The long neck of an animatronic figure puts about 3 kN m on its pivot, and its drive should be left with no more than 0.5 kN m of that. Eight equal weights, four on each side of an 80 mm wide lever, do the balancing, 1340 mm behind the pivot; that makes 96 a year. Two M16 studs, 290 mm long and 260 mm apart along the lever, cross it there, and each end also takes a 3 mm washer and a 19.6 mm nut. The frame leaves 420 mm of width. A fitter puts the weights on by hand, 30 kg at most, inside a damp body outdoors.

To leave 0.5 kN m or less, the eight must give at least 2.5 kN m, or 24 kg each. Steel plate is the cheapest mass that a laser shop has. A piece of S235, 420 x 400 x 19.05 mm, weighs 24.8 kg: light enough to lift, and together 199 kg × 9.81 × 1.34 m = 2.6 kN m.

The studs limit the stack. Lever and plates come to 80 + 8 × 19.05 = 232 mm, and washers and nuts add 45, so 290 mm is enough. Two 20 mm holes give the M16 studs 4 mm of play, which makes it easy to slide a heavy plate on.

With equal plates the balance can be trimmed after weighing, in steps of 0.33 kN m. The corners are rounded to 40 mm, and each plate is hot-dip galvanised.

The part in CadQuery (millimetres):

```python
"""Counterweight."""

import cadquery as cq

T19 = 19.05

WEIGHT = (420, 400)
WEIGHT_BOLTS = 130
thickness = T19
holes = [(s * WEIGHT_BOLTS, 0) for s in (-1, 1)]
hole_diameter = 20
corner = 40

result = (
    cq.Workplane("XY")
    .box(WEIGHT[0], WEIGHT[1], thickness, centered=(True, True, False))
    .edges("|Z")
    .fillet(corner)
    .faces(">Z")
    .workplane(origin=(0, 0, thickness))
    .pushPoints(holes)
    .hole(hole_diameter)
)
```
